Motor and sensor wires leave a moving carriage through a channel in its underside, 36 mm wide and open below, and must not touch the metal base that slides past underneath. Measured from the carriage's centre and the machine bed, the channel's roof is at z = 61.8 mm and the carriage's underside at z = 57 mm. The base's top is at z = 55 mm, from y = 56 to 75 mm. The thickest wire is 3.5 mm and carries 230 V; the carriage can reach 80 °C, where a thermal cut-out stops the motor. A cable housing is screwed up against the carriage's underside from y = 76.5 mm outwards, with M4 screws at x = ±36 and ±48 mm, y = 80.5 mm. Above the housing's ledge the carriage ends at y = 85 mm, and the housing's wall rises 0.2 mm beyond it. The underside may be recessed by up to 1 mm from y = 63 mm outwards. Make 400 a year.

The guard insulates mains wiring, so it is flame-retardant polycarbonate, which stands 80 °C. A flat sheet can be milled to shape without tooling, with a 1 mm cutter for the corners beside the tab. A laser would char the edges of polycarbonate and leave soot on an insulating part.

It is 1 mm thick and lies in the permitted recess, flush with the carriage's underside. That keeps the full 2 mm of running clearance over the base, and leaves 61.8 − 58 = 3.8 mm for the 3.5 mm wire.

The wide part, 82 mm by 22 mm, reaches in between the carriage and the cable housing. The two inner housing screws pass through its 4.5 mm holes at x = ±36 mm and clamp it, so it needs no fasteners of its own. It stops short of the outer two screws.

A tab 35 mm wide runs on inside the channel to y = 56 mm, the base's inner edge. Wires are therefore covered wherever the base's top passes below them.

CAD program (build123d, mm):

```python
"""Wire guard. An insulating sheet that keeps the wires off the lip of the base.

Its lower face lies at z = 0 here, which is 57 mm above the machine bed; x and y are measured from the carriage's centre.
"""

from build123d import *

UP = (Align.CENTER, Align.CENTER, Align.MIN)
CUT = Mode.SUBTRACT
PZ = (0, 0, 1)
BOTH = (-1, 1)
CLEAR = {2: 2.4, 2.5: 2.9, 3: 3.4, 4: 4.5, 5: 5.5, 6: 6.6}  # ISO 273 medium clearance holes


def pair(*values):
    return sorted(s * v for v in values for s in BOTH)


def grid(xs, ys, zs):
    return [(x, y, z) for x in xs for y in ys for z in zs]


LIP_Y = 56
CAR_L = 200
TONGUE_Y = 85
WAY_W = 36
WAY_R = 5.2
GUARD_L, GUARD_Y, WIRE_GUARD_T = 82, 63, 1
HOUSING_Y, HOUSING_Z = 128, 53
JOINT_SCREWS = grid(pair(36, 48), [80.5], [HOUSING_Z])


def rect(xs, ys, r=0, mode=Mode.ADD):
    with Locations((sum(xs) / 2, sum(ys) / 2)):
        size = abs(xs[1] - xs[0]), abs(ys[1] - ys[0])
        RectangleRounded(*size, r, mode=mode) if r else Rectangle(*size, mode=mode)


def about(middle, size):
    return middle - size / 2, middle + size / 2


def facing(spots, way):
    return [Plane(p, z_dir=way).location for p in spots]


def bore(spots, way, d, depth):
    with Locations(*facing(spots, way)):
        Cylinder(d / 2, depth, align=UP, mode=CUT)


with BuildPart() as guard:
    with BuildSketch():
        rect(about(0, GUARD_L), (GUARD_Y, HOUSING_Y), WAY_R)
        rect(about(0, WAY_W - 1), (LIP_Y, TONGUE_Y), 1)
        rect(pair(CAR_L), (TONGUE_Y, HOUSING_Y), mode=CUT)
    extrude(amount=WIRE_GUARD_T)
    bore([(x, y, 0) for x, y, _ in JOINT_SCREWS[1:3]], PZ, CLEAR[4], WIRE_GUARD_T)

result = guard.part
```
